- Backs a rubber track from inside when a kerb edge presses on its sloping front run. It normally stands clear of the moving band.
- Origin: a point on the band's inner face, at the track's middle plane. a runs up the band, b off its inner face, c sideways.
- The band has holes out to c 13, and guide lugs from c 10 to 24 that stand 20 high. Beyond them it is plain.
- A steel cheek carries the shoe on its face at c 24, with two M6 threads at a -20 and 20, b 36. The cheek's lower edge is at b 27.
- A wheel of 140 mm diameter turns at a -108, b 69.5, between c 30 and 62.
- Load: 1,440 N when one track alone meets the kerb, with the band sliding past at up to 1.4 m/s.
- Wet grit. 800 a year.

The shoe rubs on wet rubber for short moments, so it needs to be slippery and cheap to renew. Acetal does both without grease. At 800 a year it is milled from plate in one setup, and no mould is needed.

The sole stands 3 mm off the band. A rebate 7 mm deep and 24 mm high lets the guide lugs pass with 7 mm beside them, and leaves a sole 18 mm wide on the plain part of the band. Its flat is about 51 mm long, so 1,440 N make 1.6 MPa on average; a sharp kerb presses harder at one spot. Each end rises 10 mm over a run of 17, blended at 45 mm radius, so that the band rides on without catching an edge.

The block is about 107 mm long near the sole but only 52 at the top. Square ends would run into the wheel; the slope clears it by 5 mm. Two 8.5 mm holes take steel sleeves, so the screws clamp on steel and not on plastic that creeps.

The model, in CadQuery:

```python
"""Skid shoe. About the middle of its sole, its outer face on z = 0. A step presses the track onto it beside the guide lugs, where the wheels run and the band has no holes."""

import cadquery as cq

SKID_SHOE, SKID_AT, SKID_GAP = (110, 49, 25), 108, 3  # length, height, width; its middle, along the band from the wheel's axle (a -108), as for the screws below; its sole off the track
SKID_RAMP, SKID_REBATE = (17, 10, 45), (7, 24)  # at each end: run, rise, radius; for the guide lugs: depth, height
SKID_SCREWS, SHOE_SLEEVE = [(SKID_AT + e * 20, 36) for e in (-1, 1)], (8.5, 6.6)  # steel sleeves in the shoe take the screws' load

(length, height, width), (run, rise, radius) = SKID_SHOE, SKID_RAMP
half = [(length / 2 - run, 0), (length / 2, rise), (length / 2 - 26, height)]

part = (
    cq.Workplane("XY")
    .polyline(half + [(-u, v) for u, v in half[::-1]])
    .close()
    .extrude(-width)
)
part = part.edges("|Z").edges(">X or <X").fillet(4)
part = part.edges("|Z").edges(">Y").fillet(6)
part = part.edges("|Z").edges("<Y").fillet(radius)

rebate = cq.Workplane("XY", origin=(0, 0, -width)).box(
    length, SKID_REBATE[1], SKID_REBATE[0], centered=(True, False, False)
)
part = part.cut(rebate)

result = (
    part.copyWorkplane(cq.Workplane("XY"))
    .pushPoints([(along - SKID_AT, off - SKID_GAP) for along, off in SKID_SCREWS])
    .hole(SHOE_SLEEVE[0])
)
```
